This piece carries the right front caster of an indoor robot base and is joined rigidly to the drive wheel's arm, so that both swing about one pivot; 300 a year. With x forward from the wheel axle, y outward from the centre line and z up from the floor, the pivot tube at x 90, z 56 measures 23.8 mm across at y 98 to 102 and 25.9 mm from y 134 to 224, the arm's inner face at y 102 has M8 threads at x 40 and 57, z 70, and an M4 cable-clamp thread at x 25, z 62, and the caster's plate (four M6 holes, 44.5 × 76 mm) lies at x 185, y 168, top at z 101.5. With the 100 kg payload centred 100 mm ahead of the wheel axle, the most allowed, the caster pushes up with 325 N, or in reverse 245 N at 120 mm ahead of the pivot, and a 25 mm buffer at x 172, y 118, face at z 116, must stop the nose near 6 degrees.

A channel open at the bottom suits this load: its top takes the caster, and its two skirts reach down as ears to the pivot. I laser it from 4 mm S235 and bend it twice. With 4 mm above the caster's plate, the top meets the buffer at 6.2 degrees.

The inner skirt runs back as a 30 mm high tail along the arm, with two 9 mm holes for the M8 screws. The worst moment is 245 N × 120 mm = 29 N m. At about 44 mm from the pivot that puts some 670 N on the two screws, which their clamping carries by friction.

The inner ear has a 24 mm hole. The outer one has 26 mm and slides on the tube, so the bent width need not be exact. Both holes are masked when the piece is painted, for a coat of 0.06 mm on the wall would take up the outer one's 0.1 mm of play.

The caster's nut holes, 8.7 mm, come within 4 mm of the outer bend. They are drilled after bending, so that they stay round.

The model, in CadQuery:

```python
"""Right rocker. Here y runs to the left, so the piece lies at negative y; the brief counts y outward."""

import cadquery as cq

SIDES = (1, -1)  # left, right; also front, rear
SHEET = 1.5
CLEAR = {2.2: 2.6, 2.5: 2.9, 3: 3.4, 4: 4.5, 5: 5.5, 6: 6.6, 8: 9}
CLINCH = {3: (4.2, 6.3, 1.5), 4: (5.4, 7.9, 2), 5: (6.4, 8.7, 2), 6: (8.7, 11, 4)}  # hole, body, height
SPINE_Y = 77
BAY_Y = SPINE_Y - SHEET
PILLAR_Y = SPINE_Y + 2 * BAY_Y
CASTER_X = 185
CASTER_Y = 168
CASTER_H = 101.5
CASTER_HOLES = [(a * 44.5 / 2, b * 76 / 2) for a in SIDES for b in SIDES]
PIVOT_X = 90
PIVOT_Z = 56
SADDLE_W = 32
SADDLE_Y = 118
ROCKER_T, ROCKER_R, ROCKER_EAR, SKIRT_H = 4, 4, 18, 22
ROCKER_IN, ROCKER_OUT = SADDLE_Y - SADDLE_W / 2 - ROCKER_T, PILLAR_Y - 6
ROCKER_TOP, ROCKER_REAR, ROCKER_FRONT = CASTER_H + ROCKER_T, PIVOT_X - 22, CASTER_X + 35
ARM_XS = (40, 57)
ARM_Z = 70
TAIL_END = 17
TAIL_H = 30
SWING_D = 26
SWING_SEAT = 24
ARM_CLAMP = (25, 62)


def outline(*corners):
    """A polygon. A corner given as (x, y, r) is rounded."""
    points = [c[:2] for c in corners]
    shape = cq.Sketch().polygon([*points, points[0]])
    for x, y, *r in corners:
        if r:
            shape = shape.reset().vertices(cq.selectors.NearestToPointSelector((x, y, 0))).fillet(r[0])
    return shape.reset()


def make_left_rocker(reach=8):
    """Its inner skirt runs back as a tail along the wheel's arm. The outer ear slides on the pivot tube, so the bent width is no fit."""
    skirt, low, tail_top, tail_low = ROCKER_TOP - SKIRT_H, PIVOT_Z - ROCKER_EAR, ARM_Z + TAIL_H / 2, ARM_Z - TAIL_H / 2
    front = [(PIVOT_X - ROCKER_EAR, low, 16), (PIVOT_X + ROCKER_EAR, low, 16), (PIVOT_X + 46, skirt, 10), (ROCKER_FRONT, skirt, 4), (ROCKER_FRONT, ROCKER_TOP), (ROCKER_REAR, ROCKER_TOP)]
    tail = [(ROCKER_REAR, tail_top, 6), (2 * TAIL_END, tail_top, 10), (TAIL_END, ARM_Z + 2, 5), (TAIL_END, tail_low, 5), (PIVOT_X - 30, tail_low, 10)]
    section = [
        (ROCKER_OUT, 0),
        (ROCKER_OUT, ROCKER_TOP, ROCKER_R + ROCKER_T),
        (ROCKER_IN, ROCKER_TOP, ROCKER_R + ROCKER_T),
        (ROCKER_IN, 0),
        (ROCKER_IN + ROCKER_T, 0),
        (ROCKER_IN + ROCKER_T, CASTER_H, ROCKER_R),
        (ROCKER_OUT - ROCKER_T, CASTER_H, ROCKER_R),
        (ROCKER_OUT - ROCKER_T, 0),
    ]

    middle = cq.Workplane("XZ", origin=(0, CASTER_Y, 0))
    inner = middle.placeSketch(outline(*front, *tail)).extrude(CASTER_Y - ROCKER_IN)
    outer = middle.placeSketch(outline(*front, (ROCKER_REAR, skirt, 10))).extrude(CASTER_Y - ROCKER_OUT)
    channel = cq.Workplane("YZ").placeSketch(outline(*section)).extrude(ROCKER_FRONT)

    # For the caster's nuts, drilled after bending.
    caster_holes = (
        cq.Workplane("XY", origin=(CASTER_X, CASTER_Y, CASTER_H))
        .circle(48 / 2)
        .pushPoints(CASTER_HOLES)
        .circle(CLINCH[6][0] / 2)
        .extrude(reach, both=True)
    )
    inner_holes = (
        cq.Workplane("XZ", origin=(0, ROCKER_IN, 0))
        .pushPoints([(PIVOT_X, PIVOT_Z)])
        .circle(SWING_SEAT / 2)
        .pushPoints([(x, ARM_Z) for x in ARM_XS])
        .circle(CLEAR[8] / 2)
        .pushPoints([ARM_CLAMP])
        .circle(CLEAR[4] / 2)
        .extrude(reach, both=True)
    )
    outer_hole = (
        cq.Workplane("XZ", origin=(PIVOT_X, ROCKER_OUT, PIVOT_Z))
        .circle(SWING_D / 2)
        .extrude(reach, both=True)
    )
    return inner.union(outer).intersect(channel).cut(caster_holes).cut(inner_holes).cut(outer_hole).clean()


result = make_left_rocker().mirror("XZ")
```
